An exposure machine measures its dose by turning 1% of its beam to a sensor. We need the piece that holds the quartz plate that does this, 70 wide, 78 high and 3 mm thick, weighing 36 g. The beam leaves a vertical wall at right angles. Measured from the wall's face and the beam's axis, the sensor looks out of the wall 52 mm to the right, level with the axis. The plate stands upright across the beam with its lower edge 44 mm below the axis.

The wall has two 3.4 mm holes, 9 mm either side of the axis and 43 mm below it, reached from behind. Apart from the plate, keep everything at least 35 mm from the axis. The place is dry and sees strong ultraviolet light, and stray reflections spoil the exposure. 30 a year.

The angle and the reach belong together. I turn the plate 20°, which sends the light back at 40°, so the plate's middle must stand 52 / tan 40° = 62 mm from the wall.

The arm is a plain bar of 6061, 30 wide, 14 high and 74 mm long, milled and anodised black against reflections. Its top lies 36 mm below the axis. A slot 8 mm deep runs right across it at 20°, so the plate drops in from above. At 3.2 mm wide it leaves 0.1 mm each side for a bed of silicone. If the plate took up all that play across the arm it would turn 0.36°, moving the light 1.3 mm sideways at the sensor. Over the slot's depth of 8 mm the same play would let it lean 1.4°, moving the light nearly 4 mm up or down, so hold the plate square to the arm's top while the silicone sets.

The arm runs 12 mm past the plate's middle, which leaves 4.8 mm of metal outside the slot at its nearer end. Two M3 threads, 11 mm deep, in the end face take screws through the wall.

The model, in OpenSCAD:

```openscad
// Pick-off arm. Holds a quartz plate across the whole beam, which turns a hundredth of it to the light sensor; y = 0 is the front wall's face.
// x = 0 is under the beam's axis, and z = 0 is the arm's underside, 50 below that axis.

$fn = 96;
eps = 0.01;

M3_PITCH = 0.5;
BEAM_AXIS_H = 199;  // height in the machine, not from this part's z = 0
SENSOR_AT = [52, BEAM_AXIS_H];
PICK_OFF_TURN = 20;
PICK_OFF_PLATE = [70, 3, 78];
PICK_OFF_ARM_H = 14;
PICK_OFF_SLOT = 8;
PICK_OFF_SCREWS = [[-9, 7], [9, 7]];
PICK_OFF_REACH = SENSOR_AT[0] / tan(2 * PICK_OFF_TURN);
ARM_W = 30;

// A hole down from z = 0.
module drill(d, depth) {
    translate([0, 0, -depth])
        cylinder(d = d, h = depth + eps);
}

// Blind tapped hole: the core is drilled three pitches past the thread.
module tap(d, depth, pitch) {
    drill(d, depth);
    drill(d - pitch, depth + 3 * pitch);
}

module pick_off_slot() {
    width = PICK_OFF_PLATE[1] + 0.2;
    translate([0, -PICK_OFF_REACH, PICK_OFF_ARM_H - PICK_OFF_SLOT])
        rotate([0, 0, -PICK_OFF_TURN])
            translate([-PICK_OFF_PLATE[0] / 2, -width / 2, 0])
                cube([PICK_OFF_PLATE[0], width, PICK_OFF_SLOT + eps]);
}

difference() {
    translate([-ARM_W / 2, -PICK_OFF_REACH - 12, 0])
        cube([ARM_W, PICK_OFF_REACH + 12, PICK_OFF_ARM_H]);

    pick_off_slot();

    for (spot = PICK_OFF_SCREWS)
        translate([spot[0], 0, spot[1]])
            rotate([-90, 0, 0])
                tap(3, 11, M3_PITCH);
}
```
